One pin at a mast's head carries two things: a chain sheave between two steel hangers, and a hose pulley beside them. Measure from the first hanger's open face. The hangers are 12 mm thick, at 0 to 12 and 48.8 to 60.8 mm, with 35 mm bores. Between them sits a sheave bearing, 35 mm bore and 36 mm wide, loaded with up to 29 kN. On the other side of the datum an acetal pulley, 64 mm wide with a 35.2 mm bore, turns directly on the pin under about 0.5 kN. The first hanger has M6 threads 27 mm above and below the axis, and ends 38 mm below it. The pin must neither turn nor wander. 120 a year.

A flange in the middle of the pin solves the locking. It is 72 mm across and 8 mm thick, sits on the hanger's face, and takes two M6 countersunk screws. Their heads lie flush with its face, so the pulley can run against it.

Both shanks are 34.97 mm, which slides into the 35 mm bores. One reaches 61.8 mm, just through the second hanger. The other carries the pulley with 0.4 mm of end play, up to a groove for a standard 35 mm circlip.

Taken as a point load over 48.8 mm between hanger centres, 29 kN bends the pin with 0.35 kN m, or 84 N/mm². Strength alone wouldn't call for alloy steel. The pulley runs on the bare pin, though, so I turn it from 42CrMo4, induction-harden it and grind it for a smooth, lasting track.

The part in build123d (millimetres):

```python
"""Pulley pin."""

from build123d import *

HANGER_T = 12
PIN_D = 35
PIN_FLANGE, PIN_FLANGE_T, PIN_SCREWS = 72, 8, [(0, -27), (0, 27)]
SHEAVE_BEARING_W = 36
END_PLAY = 0.4
HANGER_GAP = SHEAVE_BEARING_W / 2 + END_PLAY
PULLEY_W = 64
CLEAR = {3: 3.4, 4: 4.5, 5: 5.5, 6: 6.6, 8: 9, 10: 11, 12: 13.5, 16: 17.5, 20: 22}
ON_FLOOR = (Align.CENTER, Align.CENTER, Align.MIN)


def outline(corners, plane=Plane.XY):
    """A sketch through corners (x, y) or (x, y, radius)."""
    turning = sum(a[0] * b[1] - b[0] * a[1] for a, b in zip(corners, [*corners[1:], corners[0]]))
    with BuildSketch(plane) as sketch:
        Polygon(*[c[:2] for c in (corners if turning > 0 else corners[::-1])], align=None)
        for c in corners:
            if len(c) > 2 and c[2]:
                fillet(sketch.vertices().sort_by_distance((c[0], c[1], 0))[0], c[2])
    return sketch.sketch


def boss(d, z0, z1, at=((0, 0),), plane=Plane.XY, mode=Mode.ADD):
    with Locations(*[plane.location * Pos(x, y, min(z0, z1)) for x, y in at]):
        Cylinder(d / 2, abs(z1 - z0), align=ON_FLOOR, mode=mode)


def holes(d, z0, z1, at=((0, 0),), plane=Plane.XY):
    boss(d, z0, z1, at, plane, Mode.SUBTRACT)


def countersinks(size, top, at, plane=Plane.XY, sunk=0):
    """Seats for ISO 10642 heads, flush with the face at top or sunk under it."""
    depth = (2.24 * size - CLEAR[size]) / 2 + sunk
    with Locations(*[plane.location * Pos(x, y, top - depth) for x, y in at]):
        Cone(CLEAR[size] / 2, 1.12 * size + sunk, depth, align=ON_FLOOR, mode=Mode.SUBTRACT)


def turned_outline(steps, edge):
    """(radius, z) along a shaft of steps (diameter, from, to), its outer corners broken by edge."""
    points = []
    for k, (d, z0, z1) in enumerate(steps):
        before, after = steps[k - 1][0] if k else 0, steps[k + 1][0] if k + 1 < len(steps) else 0
        points += [(d / 2 - edge, z0), (d / 2, z0 + edge)] if before < d - 4 * edge else [(d / 2, z0)]
        points += [(d / 2, z1 - edge), (d / 2 - edge, z1)] if after < d - 4 * edge else [(d / 2, z1)]
    return points


def turn(steps, bore=0, edge=1):
    z0, z1 = steps[0][1], steps[-1][2]
    inside = [(bore / 2 + edge, z1), (bore / 2, z1 - edge), (bore / 2, z0 + edge), (bore / 2 + edge, z0)] if bore else [(0, z1), (0, z0)]
    revolve(outline([*turned_outline(steps, edge), *inside], Plane.XZ), Axis.Z)


CLIP_GROOVE = 33
PIN_RUN = PIN_D - 0.03
SHEAVE_GRIP = 2 * (HANGER_GAP + HANGER_T)
SHEAVE_PIN = [(PIN_FLANGE, -PIN_FLANGE_T, 0), (PIN_RUN, 0, SHEAVE_GRIP + 1)]
PULLEY_END = -PIN_FLANGE_T - PULLEY_W - END_PLAY
PULLEY_PIN = [(PIN_RUN, PULLEY_END - 6, PULLEY_END - 1.6), (CLIP_GROOVE, PULLEY_END - 1.6, PULLEY_END), (PIN_RUN, PULLEY_END, -PIN_FLANGE_T), *SHEAVE_PIN]
steps = PULLEY_PIN

with BuildPart() as part:
    turn(steps)
    holes(CLEAR[6], -PIN_FLANGE_T, 0, PIN_SCREWS)
    countersinks(6, PIN_FLANGE_T, PIN_SCREWS, Plane.XY.rotated((180, 0, 0)))

result = part.part
```
